Design the turning shoulder body of a welding arm, 60 a year. Datum: swivel axis, underside at z 0, x forward, y left; mm.

- Below: reducer, 176 spigot, eight M10 on 200. Its 144 gear lies at z 25–39, its 85 × 10 bearing at z 40–50, and a 72 × 8 seal round a 55 cable tube at z 52–60.
- Swivel motor: 89 out at 245°, flange at z 70, 70 spigot, four M6 on 100. Its 42 pinion reaches down to z 24.
- Shoulder axis: x 160, z 230. Reducer seat at y −32 facing −y: 160 spigot, 190 flange, twelve M8 on 175. Elbow-drive carrier at y 161 facing +y: 110 pilot, six M8 on 132.
- Between them the arm's 208 hub, y −11 to 121, swings 90° back and 155° forward.
- A fixed 28 mm buffer at radius 130, behind the axis, reaches z 20. It must allow ±170°.
- Zeroing gauge: two 4 mm pins 30 apart. It spans to a hole in the base's front at z −20, and to one in the upright arm's front at y 105, z 230.
- Two M12 lifting eyes in the skirt, three M6 cable clamps on the deck.

Peak torques: shoulder 1,030 N m, swivel 780 N m. Grease stays in; cables must reach both shoulder motors.

One casting holds both axes in line and carries the shoulder torque straight into the swivel. It is A356, sand cast on its side with cores for the arm's channel and the skirt, then heat treated, milled from four sides and drilled from three more.

The channel runs from y −14 to 124, 3 mm clear of the hub on each side. Both cheeks are 48 mm deep at the rim. Behind the shoulder reducer's seat 18 mm of metal remains for the M8 threads. The front wall leans back to let the lowered arm pass.

Underneath, a 152 mm room clears the gear by 4 mm all round, and the reducer's spigot has a corner for an O-ring. The M10 hole at 247.5° ends only 2.5 mm under the pinion's bore, and the 2.6 mm point of an 8.5 mm drill would break through and let grease out. So that hole is drilled only 17.5 mm deep at full width, where the point reaches 20.1 mm, and then milled flat at 20.5 mm. A bottoming tap, with a lead of two 1.5 mm pitches, leaves 17.5 mm of full thread; the screw enters 16 mm. The buffer runs in a groove 31 mm wide and 22 mm deep, whose ends meet it at 171.2° each way.

Cored pockets in the skirt and the far cheek save weight. A 22 mm hole through each cheek takes the motor cables.

The part in CadQuery (millimetres):

```python
"""Turret. Here z counts from the arm's mounting face, so the underside, the brief's z 0, lies at z 200."""

import math
import cadquery as cq


def circle(pcd, count, start=0):
    return tuple(polar(pcd / 2, start + k * 360 / count) for k in range(count))


def polar(r, angle):
    return r * math.cos(math.radians(angle)), r * math.sin(math.radians(angle))


SLIP = 0.04
WIDE_SLIP = 0.12
BONDED = 0.02  # play of a seat that takes retaining compound
SQUEEZED, CORNER = 0.8, 1.4  # in cords: depth of an O-ring's recess, side of its seat in a pilot's corner
DRAFT = 1.5
SHOULDER_OUT = 160
SHOULDER_UP = 430
GAUGE_HOLE = (4, 6)  # diameter and depth of the reamed holes by which each axis is zeroed
BIG_FLANGE = (circle(100, 4, 45), 6)  # screws are (points, m)
J1_MOTOR_SPIGOT = 70
J1_REDUCER_BODY, J1_CASE_SCREWS = 176, (circle(200, 8, 22.5), 10)
J2_REDUCER_BODY, J2_REDUCER_FLANGE, J2_REDUCER_FRONT = 160, 190, 41
J2_CASE_SCREWS = (circle(175, 12, 15), 8)
CENTRE_BEARING_OUTSIDE = 85
TUBE_SEAL_BORE, TUBE_SEAL_OUTSIDE, TUBE_SEAL_WIDTH = 55, 72, 8
J1_CASE_RING = (176, 2)  # O-rings are (bore, cord)
J1_MOTOR_RING = (72, 1.5)
J1_MODULE, J1_WHEEL_TEETH, J1_PINION_TEETH = 2, 70, 19
STOP_R = 130
STOP_GROOVE = (9.5, 31, 22)
SKIRT_R, SKIRT_Z, TURRET_DECK, GEAR_ROOM = 154, 200, 270, (152, 241)
TURRET_ROWS = [(215, -125, 138, -125, 138, 115), (270, -120, 160, -122, 150, 105), (325, -70, 208, -98, 162, 75), (380, 8, 248, -66, 165, 36), (430, 56, 264, -54, 165, 16)]  # z, x0, x1, y0, y1, corner
CHEEK_R, CHEEKS, CHANNEL, MOTOR_BAY = 113, (-62, 172), (-14, 124), 42
CHANNEL_FLOOR = [(-200, 272), (118, 272), (88, 330, 4), (102, 330, 4), (168, 214), (320, 214), (320, 580), (-200, 580)]  # the front wall leans back as far as the lowered arm needs
SKIRT_POCKETS, SKIRT_POCKET = ((12, 95), (110, 205), (220, 348)), (STOP_R, 24, 48)  # from and to in degrees; radius, width, depth
J1_MOTOR_ANGLE = 245
GREASE_PLUGS = (circle(116, 2), 8)
CENTRE_SEAT_Z, CENTRE_RELIEF, TUBE_SEAL_Z = 250, 78, 260  # the shoulders of the centre gear's bearing and of the seal above it
J1_PINION_Z = 224
CHEEK_HOLE, CHEEK_HOLE_D = (78, 298), 22
CHEEK_POCKET, CHEEK_POCKET_DEPTH = [(30, 272), (118, 272), (88, 330), (30, 330)], 80
CHEEK_ROOM, CHEEK_ROOM_DEPTH, CHEEK_RING_R = [(30, 272), (134, 272), (170, 316), (170, 368), (30, 368)], (23, 58), 106  # cored out of the far cheek, round the reducer's seat
J2_OUTPUT_Y, CARRIER_SEAT = 9, 161
CARRIER_SPIGOT, CARRIER_FLANGE, CARRIER_SCREWS = 110 - SLIP, 150, (circle(132, 6), 8)
WAYS = {"+X": (1, 0, 0), "+Y": (0, 1, 0), "-Y": (0, -1, 0), "+Z": (0, 0, 1), "-Z": (0, 0, -1)}
LEAN = math.tan(math.radians(DRAFT))


def face(way, x=0, y=0, z=0):
    """A place on a face that looks that way."""
    return cq.Plane((x, y, z), (0, 1, 0) if way[1] == "X" else (1, 0, 0), WAYS[way])


def shoulder(way, y):
    return face(way, SHOULDER_OUT, y, SHOULDER_UP)


J1_MOTOR_AT = polar(J1_MODULE * (J1_WHEEL_TEETH + J1_PINION_TEETH) / 2, J1_MOTOR_ANGLE)
J2_SEAT = J2_OUTPUT_Y - J2_REDUCER_FRONT
J2_GAUGE_Y = CHANNEL[1] + 11
GAUGE_HOLES = [face("+X", SKIRT_R, 0, SKIRT_Z + 10), face("+X", SHOULDER_OUT + CHEEK_R - J2_GAUGE_Y * LEAN, J2_GAUGE_Y, SHOULDER_UP)]
BIG_PLUG = 12
SERVICE_HOLES = (BIG_PLUG, 17, [cq.Plane((*polar(SKIRT_R - 1, a), 228), (0, 0, 1), (*polar(1, a), 0)) for a in (70, -70)])
TURRET_CLAMP = face("+Z", -42, 42, TURRET_DECK)
DECK_CLAMPS = [face("+Z", x, y, CHANNEL_FLOOR[0][1]) for x, y in ((-80, -18), (28, -28))]


def bore(at, d, depth):
    """A hole from that place into the face."""
    return cq.Workplane(at).circle(d / 2).extrude(-depth)


def spotface(at, d, height):
    """A round seat at that place, cleared of all that stands over it."""
    return cq.Workplane(at).circle(d / 2).extrude(height)


def lead_in(at, d, size=0.8):
    return cq.Solid.makeCone(d / 2 + size, d / 2 - 0.2, size + 0.2, at.origin, at.zDir * -1)


def ring_corner(at, ring):
    """The lead-in of a pilot, wide enough to squeeze an O-ring against spigot and flange."""
    ring_bore, cord = ring
    return lead_in(at, ring_bore, CORNER * cord)


def ring_recess(at, ring):
    ring_bore, cord = ring
    return bore(at, ring_bore + 2 * cord, SQUEEZED * cord)


def tap(screws, at, depth):
    points, m = screws
    return cq.Workplane(at).pushPoints(points).circle(m / 2).extrude(-depth)


def jig_hole(at, d, depth):
    """A blind reamed hole, which ends in the drill's point."""
    return revolved([(0, 1), (0, -depth - 0.3 * d), (d / 2, -depth), (d / 2, 1)], at)


def outline(corners):
    """A closed outline of (x, y) or (x, y, corner radius)."""
    sketch = cq.Sketch().polygon([c[:2] for c in (*corners, corners[0])])
    for x, y, r in (c for c in corners if len(c) > 2):
        sketch = sketch.vertices(cq.selectors.NearestToPointSelector((x, y, 0))).fillet(r).reset()
    return sketch


def prism(at, corners, height):
    """An outline of (x, y) or (x, y, corner radius) that stands on the face."""
    return cq.Workplane(at).placeSketch(outline(corners)).extrude(height)


def revolved(corners, at):
    """A body of revolution about z from (r, z) or (r, z, corner radius)."""
    half = cq.Plane(at.origin, at.xDir, at.yDir * -1)
    return cq.Workplane(half).placeSketch(outline(corners)).revolve(360, (0, 0, 0), (0, 1, 0))


def lofted(rows):
    """A smooth body through rounded sections (z, x0, x1, y0, y1, corner), drafted from the parting at y = 0."""
    sections = []
    for z, x0, x1, y0, y1, corner in rows:
        points = [(x1, 0), (x1 - LEAN * y1, y1), (x0 + LEAN * y1, y1), (x0, 0), (x0 - LEAN * y0, y0), (x1 + LEAN * y0, y0)]
        section = cq.Face.makeFromWires(cq.Wire.makePolygon([cq.Vector(x, y, z) for x, y in points], close=True))
        corners = [v for v in section.Vertices() if abs(v.Y) > 1]
        sections.append(section.fillet2D(corner, corners).outerWire())
    return cq.Workplane(obj=cq.Solid.makeLoft(sections))


def arc_slot(z, r, start, end, width, height):
    """A round-ended slot along an arc about z, from and to in degrees."""
    inner, outer, middle = r - width / 2, r + width / 2, (start + end) / 2

    def tip(angle, way):
        (x, y), (dx, dy) = polar(r, angle), polar(width / 2, angle + way * 90)
        return x + dx, y + dy

    return (
        cq.Workplane("XY", origin=(0, 0, z))
        .moveTo(*polar(outer, start))
        .threePointArc(polar(outer, middle), polar(outer, end))
        .threePointArc(tip(end, 1), polar(inner, end))
        .threePointArc(polar(inner, middle), polar(inner, start))
        .threePointArc(tip(start, -1), polar(outer, start))
        .close()
        .extrude(height)
    )


def turret_skin():
    skirt = revolved([(0, SKIRT_Z), (SKIRT_R, SKIRT_Z), (SKIRT_R - 2, TURRET_DECK + 4, 12), (0, TURRET_DECK + 26)], face("+Z"))
    far, near = ((CHEEK_R - abs(y) * LEAN, y, 12) for y in CHEEKS)
    cheeks = revolved([(0, CHEEKS[0]), far, (CHEEK_R, 0), near, (0, CHEEKS[1])], shoulder("+Y", 0))
    return skirt.union(lofted(TURRET_ROWS)).union(cheeks)


def turret_channel():
    """Where the lower arm swings, and the bay of the swivel motor."""
    near, far = CHEEK_ROOM_DEPTH
    cheek_room = prism(face("-Y", y=-near), CHEEK_ROOM, far - near).cut(spotface(shoulder("-Y", -near), 2 * CHEEK_RING_R, far - near))
    return (
        prism(face("-Y", y=CHANNEL[1]), CHANNEL_FLOOR, CHANNEL[1] - CHANNEL[0])
        .union(prism(face("+Z", z=CHANNEL_FLOOR[0][1]), [(-200, -170), (MOTOR_BAY, -170), (MOTOR_BAY, 0), (-200, 0)], 160))
        .union(prism(face("-Y"), CHEEK_POCKET, CHEEK_POCKET_DEPTH))
        .union(cheek_room)
    )


under, motor = face("-Z", z=SKIRT_Z), face("+Z", *J1_MOTOR_AT, TURRET_DECK)
far, near = shoulder("-Y", J2_SEAT), shoulder("+Y", CARRIER_SEAT)

turret = turret_skin().cut(turret_channel())

r, width, depth = SKIRT_POCKET
for start, end in SKIRT_POCKETS:
    turret = turret.cut(arc_slot(SKIRT_Z - 10, r, start, end, width, depth + 10).faces(">Z").edges().fillet(6))

turret = (
    turret
    .cut(bore(under, J1_REDUCER_BODY + WIDE_SLIP, 10))
    .cut(ring_corner(under, J1_CASE_RING))
    .cut(bore(under, GEAR_ROOM[0], GEAR_ROOM[1] - SKIRT_Z))
    .cut(bore(under, CENTRE_BEARING_OUTSIDE + BONDED, CENTRE_SEAT_Z - SKIRT_Z))
    .cut(lead_in(face("-Z", z=GEAR_ROOM[1]), CENTRE_BEARING_OUTSIDE + BONDED))
    .cut(bore(under, CENTRE_RELIEF, TUBE_SEAL_Z - TUBE_SEAL_WIDTH - SKIRT_Z))
    .cut(bore(under, TUBE_SEAL_OUTSIDE, TUBE_SEAL_Z - SKIRT_Z))
    .cut(bore(under, TUBE_SEAL_BORE + 3, 80))
    .cut(tap(J1_CASE_SCREWS, under, 20.5))  # the one at 247.5 degrees is milled flat, as a drill's point would open the pinion's bore
    .cut(tap(GREASE_PLUGS, face("+Z", z=TURRET_DECK + 2), 35))
    .cut(spotface(motor, 124, 4))
    .cut(bore(motor, J1_MOTOR_SPIGOT, 5))
    .cut(ring_recess(motor, J1_MOTOR_RING))
    .cut(bore(motor, 46, TURRET_DECK - J1_PINION_Z + 1))
    .cut(tap(BIG_FLANGE, motor, 15))
    .cut(spotface(TURRET_CLAMP, 22, 4))
)
for clamp in (TURRET_CLAMP, *DECK_CLAMPS):
    turret = turret.cut(bore(clamp, 6, 12))

turret = (
    turret
    .cut(spotface(far, J2_REDUCER_FLANGE + 1, 90))
    .cut(bore(far, J2_REDUCER_BODY, 20))
    .cut(lead_in(far, J2_REDUCER_BODY))
    .cut(tap(J2_CASE_SCREWS, far, 20))
    .cut(spotface(near, CARRIER_FLANGE + 1, 20))
    .cut(bore(near, CARRIER_SPIGOT + WIDE_SLIP, 40))
    .cut(lead_in(near, CARRIER_SPIGOT + WIDE_SLIP))
    .cut(tap(CARRIER_SCREWS, near, 20))
    .cut(bore(face("+Y", CHEEK_HOLE[0], 200, CHEEK_HOLE[1]), CHEEK_HOLE_D, 400))
)

start, width, depth = STOP_GROOVE
turret = turret.cut(arc_slot(SKIRT_Z, STOP_R, start, 360 - start, width, depth))

for at in GAUGE_HOLES:
    turret = turret.cut(jig_hole(at, *GAUGE_HOLE))

plug, depth, places = SERVICE_HOLES
for at in places:
    turret = turret.cut(cq.Workplane(at).workplane(offset=2).circle(plug / 2).extrude(-depth - 2))

result = turret
```
